Design the condenser body of a rotary evaporator, 3,000 a year. Datum: centre of the flange face. The axis rises away from the drive at 30 degrees, as drawn here; the head can be latched from 10 to 70 in steps of 10. "Along" follows the axis.

- Flange 50 across, against a PTFE seal. A 7 mm thick spring ring, 48 mean diameter, locks behind it, centred 9.1 along.
- A 20 mm vapour tube turns inside, reaching 29.6 along.
- Receiver: S35 ball centred 49.6 along, 89.5 below the axis (square to it), bore 20. Its stem leans 5 degrees from plumb, lower end away from the drive.
- Cooling coil, 75 across. Its 10 mm ends face rearward, turned 15 degrees upward: one passes 32.5 below the axis at 81.6 along and stops 14.5 past its nearest point to it, one passes 20.5 above at 79.1 and stops 31 past its own. Hoses need GL14 necks.
- A dome, 85 x 2 tube, joins at 279.6.
- One spare GL14 neck on top.

Loads: full vacuum, 10 N receiver, solvents, 121 °C autoclave. No condensate may stand on the seal.

Solvent, vacuum and autoclave together call for borosilicate 3.3, worked on the glass lathe from 85 mm tube with 2 mm wall. Vacuum puts 0.1 MPa x 42.5 / 2 = 2.1 MPa of compression in the jacket, which is low for this glass.

The drain decides the lower end. With the axis at 30 degrees, a plain neck would run condensate back onto the seal. I open a channel through the neck whose floor falls by 1 degree from the seal toward the drain, and a funnel gathers the flow into the S35 ball. This works at 30 degrees and flatter. At 40 the floor runs 9 degrees back toward the seal, and steeper settings are worse, so from 40 to 70 degrees the part as drawn misses the need for a dry seal. No other floor cures this. It has to pass inside the spring ring, which at 9.1 along leaves a radius of 24 - 3.5 = 20.5, or 18.5 within 2 mm of glass. From the bore's radius of 11.3 that is 7.2 outward in 9.1, or 38 degrees from the axis at most, and the setting at 40 needs more than 40. A collar round the vapour tube would hold the flow back, but it would also shut in whatever condenses at the seal itself, at 30 degrees too.

The brief has both the steep settings and a dry seal, and this part can't give both. The lead engineer has to choose before it is made: stop the head at 30, for which the tilt's index disc loses its notches for 40 to 70 and its end stop moves by 40 degrees, or keep those settings and accept a wet seal there. I advise the stop at 30, which this part suits without a change.

The coil is 3 mm smaller in radius than the jacket's bore. Three dimples, 120 degrees apart and about 251 to 261 mm along, reach in to carry its far end. The coil goes in from the open end before the dome is fused on, and its ends are sealed into the two rear necks from outside. Flange face and ball are ground after annealing.

The part in CadQuery (millimetres):

```python
"""Condenser.

The origin is not the flange face: that lies at z = -45.42, and the body runs from it toward -z,
so a place along the axis is -45.42 - z. x points to the underside, y to the rear.
"""

from math import cos, radians, sin
import cadquery as cq


def polar(r, angle):
    return r * cos(radians(angle)), r * sin(radians(angle))


X, Y, Z = (1, 0, 0), (0, 1, 0), (0, 0, 1)
ORIGIN = (0, 0, 0)

PIVOT_Z = 394
TILT = 30
SEAL_S = -44
SEAL_T = 1.6
GLASS_WALL = 2
BALL_R = 17.46
JACKET_D = 85
DOME_SEAM = -325
GL14 = (14, 2.5)
GL_LONG = 13
FLANGE_S = SEAL_S - SEAL_T + 0.18  # the glass flange flattens the seal's bead
CONDENSER_OUT = [(25, FLANGE_S), (25, -51), (20.5, -51, 1.5), (20.5, -76, 8), (JACKET_D / 2, -110, 20), (JACKET_D / 2, DOME_SEAM)]
CONDENSER_IN = [(11.3, FLANGE_S), (18, -60, 10), (18, -76.5, 10), (JACKET_D / 2 - GLASS_WALL, -110.6, 18), (JACKET_D / 2 - GLASS_WALL, DOME_SEAM)]
FUNNEL = [(18, -12.5, 12.5, 12.5), (24, -12.5, 15.5, 12.7), (34, -12.7, 24.5, 13.7), (46, -14.5, 37, 16), (58, -21, 50, 19), (76, -38, 54, 22)]  # height, left, right, half depth
DRAIN_OUT, DRAIN_IN = [polar(BALL_R, -50), (*polar(BALL_R, 44), BALL_R, 0), (12.5, 18)], [(10, polar(BALL_R, -50)[1]), (10.2, 18)]
GUTTER_OUT, GUTTER_IN, GUTTER_FALL = [(11.3, 8), (11.3, 55)], [(9, -6), (9, 55)], 1  # the neck's floor falls from the seal to the drain
BALL_AT = (-127, 0, 364)
DRAIN_LEAN = 5
PORT_BORE = 7.6
COIL_S = -127
COIL_D = 10
COIL_R = 32.5
COIL_INNER = 20.5
COIL_PITCH = 14.7
COIL_LEGS = (14.5, 31)
COIL_AIM = 15
COIL_DROP = 2.5
DIMPLE_R, DIMPLE_TURNS = 6, [11 * 360 + a for a in (195, 315, 435)]  # three dimples in the jacket carry the coil's far end
FLIP = cq.Location(ORIGIN, X, 180)
HEAD = cq.Location((0, 0, PIVOT_Z), Y, 90 + TILT)
BALL = cq.Location(BALL_AT, Y, DRAIN_LEAN)
DRAIN = HEAD.inverse * BALL
COIL = cq.Location((0, 0, COIL_S), Z, COIL_AIM) * FLIP
WATER_PORTS = [(COIL * cq.Location((x, -y, z), X, 90), y - leg) for x, y, z, leg in ((COIL_R, 62, 0, COIL_LEGS[0]), (-COIL_INNER, 68, -COIL_DROP, COIL_LEGS[1]))]
DIMPLES = [COIL * cq.Location((*polar(COIL_R + COIL_D / 2 + DIMPLE_R, a), a / 360 * COIL_PITCH)) for a in DIMPLE_TURNS]
GUTTER = cq.Location((1.1, 0, FLANGE_S), Y, 180 - TILT - GUTTER_FALL)
SPARE_PORT = cq.Location((-74, 0, -105), Y, -90)


def outline(side):
    """A face between the side and the y axis; (x, y, R) rounds that corner; (x, y, xm, ym) is reached by an arc through (xm, ym)."""
    profile = cq.Workplane("XY").moveTo(0, side[0][1])
    for p in side:
        if len(p) == 4:
            profile = profile.threePointArc(p[2:], p[:2])
        else:
            profile = profile.lineTo(*p[:2])
    face = cq.Face.makeFromWires(profile.lineTo(0, side[-1][1]).close().val())
    for p in side:
        if len(p) == 3:
            corner = cq.Vector(p[0], p[1], 0)
            vertex = min(face.Vertices(), key=lambda v: (v.Center() - corner).Length)
            face = face.fillet2D(p[2], [vertex])
    return face


def turned(side, at=cq.Location()):
    """All that lies between a side profile (r, z) and the axis."""
    face = outline(side)
    up = 1 if face.normalAt().z > 0 else -1
    solid = cq.Solid.revolve(face, 360.0, cq.Vector(0, 0, 0), cq.Vector(0, up, 0))
    solid = solid.rotate(cq.Vector(0, 0, 0), cq.Vector(1, 0, 0), 90)
    return cq.Workplane(obj=solid.moved(at))


def port(length):
    """Outside and bore of a GL14 neck, down from its rim."""
    return [(GL14[0] / 2, 0), (GL14[0] / 2, -GL_LONG), (5.8, -GL_LONG - 2), (5.8, -length)], [(PORT_BORE / 2, 0), (PORT_BORE / 2, -length)]


CONDENSER_ARMS = [(DRAIN, DRAIN_OUT, DRAIN_IN), (SPARE_PORT, *port(45)), (GUTTER, GUTTER_OUT, GUTTER_IN)]
WATER_ARMS = [(at, *port(length)) for at, length in WATER_PORTS]


def add_necks(body, arms):
    """Adds the side arms."""
    for at, side, _ in arms:
        body = body.union(turned(side, at))
    return body


def cut_bores(body, arms):
    """Cuts the bores of the side arms."""
    for at, _, bore in arms:
        body = body.cut(turned(bore, at))
    return body


def cut_dimples(body, radius):
    ball = cq.Workplane("XY").sphere(radius).val()
    for at in DIMPLES:
        body = body.cut(cq.Workplane(obj=ball.moved(at)))
    return body


def funnel(wall=0):
    rings = [
        cq.Wire.makeEllipse((right - left) / 2 - wall, deep - wall, cq.Vector((left + right) / 2, 0, z), cq.Vector(0, 0, 1), cq.Vector(1, 0, 0))
        for z, left, right, deep in FUNNEL
    ]
    return cq.Workplane(obj=cq.Solid.makeLoft(rings).moved(DRAIN))


room = cut_dimples(turned(CONDENSER_IN), DIMPLE_R)

condenser = turned(CONDENSER_OUT).union(funnel())
condenser = add_necks(condenser, CONDENSER_ARMS)
condenser = condenser.cut(room)
condenser = cut_dimples(condenser, DIMPLE_R - GLASS_WALL)
condenser = condenser.cut(funnel(DRAIN_OUT[-1][0] - DRAIN_IN[-1][0]))
condenser = add_necks(condenser, WATER_ARMS)
condenser = cut_bores(condenser, CONDENSER_ARMS + WATER_ARMS)

result = condenser
```
